Springs tie a robot's parallel rods together through wire hooks that hang on steel cross pins. As the rods swing, up to 30 degrees either way and several times a second, each hook rocks on its pin. Bare wire would wear into the steel, so put a bearing between them.

The pin's ends are 3.06 mm in diameter and 5.5 mm long, starting at a shoulder 8.5 mm from the pin's middle. The hook is 1.5 mm round wire, bent to 5.06 mm inside and open on one side. Its centre line must run 10.5 mm from the pin's middle, and it may not slip off sideways. Each hook pulls 15 N. There is no grease. Quantity: 7,200 a year.

Acetal runs dry against steel wire, and at 15 / (5 x 1.5) = 2 MPa it is lightly loaded. A plain sleeve would let the open hook wander off the pin's end, so the part is a small grooved spool.

The groove's bottom is 5 mm in diameter, just under the hook's 5.06 mm, and 1.6 mm wide with a round root that matches the wire. At 7.5 mm outside, the lips stand 1.25 mm high, enough to hold the wire sideways.

The spool is 4 mm wide. Pushed against the pin's shoulder, it puts its groove at 8.5 + 2 = 10.5 mm, where the hook belongs, so nothing has to be measured at assembly. A reamed 3 mm bore grips the 3.06 mm pin, and only the wire moves. Turning, grooving, reaming and parting off are done in one chucking.

The part in CadQuery (millimetres):

```python
"""Spool."""

import cadquery as cq

PIN_END_D = 3
SPOOL_D = 7.5
SPOOL_W = 4
SPOOL_GROOVE_D = 5
SPOOL_GROOVE_W = 1.6

groove_r = SPOOL_GROOVE_W / 2
groove_x = SPOOL_GROOVE_D / 2 + groove_r  # centre of the groove's round bottom

result = (
    cq.Workplane("XZ")
    .moveTo(PIN_END_D / 2, -SPOOL_W / 2)
    .lineTo(SPOOL_D / 2, -SPOOL_W / 2)
    .lineTo(SPOOL_D / 2, -groove_r)
    .lineTo(groove_x, -groove_r)
    .threePointArc((SPOOL_GROOVE_D / 2, 0), (groove_x, groove_r))
    .lineTo(SPOOL_D / 2, groove_r)
    .lineTo(SPOOL_D / 2, SPOOL_W / 2)
    .lineTo(PIN_END_D / 2, SPOOL_W / 2)
    .close()
    .revolve(360, (0, 0, 0), (0, 1, 0))
)
```
